This panel closes the nose of a hospital robot between a scanner slot, whose top is 212 mm above the floor, and a hood that starts at 348 mm. The body's outline at 160 mm height runs through (362, 0), (350, ±90), (312, ±168) and (236, ±226) mm, x forward, and leans in by 20 mm x ((height - 160)/188)²; side panels, their inner faces 3 mm inside it, must cover the panel's ends from x = 261 at the bottom to 228 at the top, and four adhesive lugs stand 6.8 mm inside it, 306 to 328 mm up. A 24 GHz presence sensor close behind looks out through the panel, which meets daily disinfectant, stray UV-C and knocks, in 200 robots a year.

The radar has to see through it, which rules out metal. A large, gently curved shell at 200 a year suits vacuum forming on a single tool. I use flame-rated ABS and a UV-C-resistant paint, since bare ABS would turn brittle.

The neighbours set the wall. Its outer face lies 3.6 mm inside the outline, 0.6 mm under the side panels; with 3 mm of thickness, 0.2 mm remains for adhesive at the lugs.

The ends run back to x = 214, so the side panels cover at least 13 mm of them and hide the trimmed edges. There the flanks still spread by more than 20°, so the shell comes off its tool forward without trouble.

Top and bottom are trimmed square, at 347 and 212 mm, which leaves a 1 mm seam under the hood. No screw pierces the face: it wipes clean, and nothing metal stands in the sensor's view.

The part in build123d (millimetres):

```python
"""Front panel."""

import functools
from build123d import *

PLAN = [(362, 0), (350, 90), (312, 168), (236, 226), (130, 268), (14, 303), (-98, 318), (-204, 296), (-298, 232), (-390, 124), (-418, 0)]  # left half, at the waist
WAIST_Z = 160
SEAM_Z = 348
TUCK = 20
WALL = 3
SEAM_GAP = 1
LAP = 3.6  # the side panels lap over the front and rear panels, the skirt over the side panels
SLOT_Z = (170, 212)  # scanner slots
FRONT_EDGE_X = 214
FAR = 1000
PZ = (0, 0, 1)


def tuck(z):
    return TUCK * ((z - WAIST_Z) / (SEAM_Z - WAIST_Z)) ** 2


def plan_points(inset, z=0):
    """The body's outline, drawn in by inset all round."""
    points = [Vector(x, y, z) for x, y in PLAN + [(x, -y) for x, y in PLAN[-2:0:-1]]]
    return [p + Vector(PZ).cross(points[(k + 1) % len(points)] - points[k - 1]).normalized() * inset for k, p in enumerate(points)]


def hoop(points):
    start = ((points[1] - points[-1]) * 8 - (points[2] - points[-2])) / 12
    return Wire([Edge.make_spline(points + points[:1], [start, start], parameters=list(range(len(points) + 1)), scale=False)])


def slab(x=(-FAR, FAR), y=(-FAR, FAR), z=(-FAR, 2 * FAR)):
    (x0, x1), (y0, y1), (z0, z1) = sorted(x), sorted(y), sorted(z)
    return Solid.make_box(x1 - x0, y1 - y0, z1 - z0, Plane((x0, y0, z0)))


@functools.cache
def belt(inset):
    """The barrel-sided body, inset from the face of the side panels."""
    return Solid.make_loft([hoop(plan_points(inset + tuck(z), z)) for z in (10, 102, 195, 288, 380)])


with BuildPart() as panel:
    add(belt(LAP))
    add(slab(x=(FRONT_EDGE_X, FAR), z=(SLOT_Z[1], SEAM_Z - SEAM_GAP)), mode=Mode.INTERSECT)
    add(belt(LAP + WALL), mode=Mode.SUBTRACT)

result = panel.part
```
